Thirty-six of these make the tread of one steel track, 10,800 a year. Each is bolted under a pair of chain links and stands on rock, gravel and mud.

Datum: the line between the link's two pins, 135 apart, x from the first pin. The links' pads lie 34 below it and reach 62 to each side of the middle. Each link is held by two M12 bolts, at x 44.5, 40 out, and at x 90.5, 52 out. Neighbouring shoes must overlap so that stones stay out, while each joint bends up to 34 degrees. The next pair of links swings past at x 135, and reaches 38 to each side of the middle there.

The track is 300 wide. Customers may bolt on rubber pads with four M10 bolts, 210 x 46 apart. Worst load: 13 kN on one outer edge.

Grip, wear and 10,800 a year call for a forging: 23MnB4, drilled and notched, then hardened through to 42 HRC.

The web is 7 mm, with three grousers that make it 23 high. They grip, and they are also the beam that carries the overhang. 13 kN at the edge acts 88 mm from the link; on a section modulus of about 4,100 mm³ that is 280 MPa.

Heel and lip are arcs about the two pins. The lip curls up by 30 degrees and the next heel follows it with 1.5 mm of play, so the joint stays covered up to 31 degrees of bend. At the full 34 a slit of about 3 mm opens, too narrow for stones.

A notch 96 wide clears the next links by 10 mm on each side. Bolt holes are 12.5, pad holes 11, and two of 20 in the middle let mud out. The ends have 5 degrees of draft and reach the full 300 at the lip's tip.

The model, in CadQuery:

```python
"""Shoe."""

from math import acos, cos, degrees, radians, sin, tan
import cadquery as cq

FORGE_DRAFT = 5
PITCH = 135
PAD = 34
BOLT_ROW = 46
SHOE_BOLTS = [((PITCH - BOLT_ROW) / 2, 40), ((PITCH + BOLT_ROW) / 2, 52)]  # along and across: pattern 104 / 80 x 46
SHOE_HOLE = 12.5
SHOE_W, SHOE_WEB, SHOE_H = 300, 7, 23
LIP_ANGLE, LIP_PLAY, NOTCH_W, NOTCH_X, NOTCH_R = 30, 1.5, 96, 135, 9
PAD_HOLE, PAD_HOLE_Z, MUD_HOLE = 11, 105, 20
WEB_Y, TIP_Y = -PAD - SHOE_WEB, -PAD - SHOE_H
GROUSERS = [(1, TIP_Y, 2), (15, TIP_Y, 3), (23, WEB_Y, 9), (61, WEB_Y, 3), (64, TIP_Y, 2), (71, TIP_Y, 2), (74, WEB_Y, 3), (112, WEB_Y, 5), (115.5, TIP_Y, 2),
            (123.5, TIP_Y, 2), (127, WEB_Y, 4)]


def polar(radius, angle):
    return radius * cos(radians(angle)), radius * sin(radians(angle))


def lip(radius, angle):
    return PITCH + radius * sin(radians(angle)), -radius * cos(radians(angle))


def shoe_underside():
    """From heel to lip: the heel is hollowed about the bush and the lip curls about the pin, so that each shoe overlaps the next."""
    heel_r = PAD + SHOE_WEB + LIP_PLAY
    heel_turn = degrees(acos(PAD / heel_r))
    return (
        cq.Workplane("XY", origin=(0, 0, -SHOE_W))
        .moveTo(*polar(heel_r, -91))
        .threePointArc(polar(heel_r, heel_turn / 2 - 90), polar(heel_r, heel_turn - 90))
        .lineTo(*lip(PAD, 0))
        .threePointArc(lip(PAD, LIP_ANGLE / 2), lip(PAD, LIP_ANGLE))
        .lineTo(*lip(-WEB_Y, LIP_ANGLE))
    )


def shoe_forging():
    """The triple-grouser section, with drafted ends; it has its full width at the lip's tip."""
    widest = -PAD * cos(radians(LIP_ANGLE))
    profile = shoe_underside().threePointArc(lip(-WEB_Y, LIP_ANGLE / 2), lip(-WEB_Y, 0))
    for x, y, _ in reversed(GROUSERS):
        profile = profile.lineTo(x, y)
    forging = profile.close().extrude(2 * SHOE_W)
    for x, y, radius in GROUSERS:
        forging = forging.edges(cq.selectors.NearestToPointSelector((x, y, 0))).fillet(radius)

    def half_width(y):
        return SHOE_W / 2 + (y - widest) * tan(radians(FORGE_DRAFT))

    low = 2 * TIP_Y
    drafted = (
        cq.Workplane("YZ", origin=(-PITCH, 0, 0))
        .polyline([(low, -half_width(low)), (0, -half_width(0)), (0, half_width(0)), (low, half_width(low))])
        .close()
        .extrude(3 * PITCH)
    )
    return forging.intersect(drafted)


SHOE_HOLES = [(x, z, d) for x, across in SHOE_BOLTS for z, d in ((-PAD_HOLE_Z, PAD_HOLE), (-across, SHOE_HOLE), (0, MUD_HOLE), (across, SHOE_HOLE),
        (PAD_HOLE_Z, PAD_HOLE))]

shoe = shoe_forging()
for x, z, d in SHOE_HOLES:
    shoe = shoe.cut(cq.Workplane("XZ").moveTo(x, z).circle(d / 2).extrude(-TIP_Y))

# clears the next pair of links
notch = (
    cq.Workplane("XZ", origin=(NOTCH_X, 0, 0))
    .rect(40, NOTCH_W, centered=(False, True))
    .extrude(-TIP_Y)
    .edges("|Y and <X")
    .fillet(NOTCH_R)
)

result = shoe.cut(notch)
```
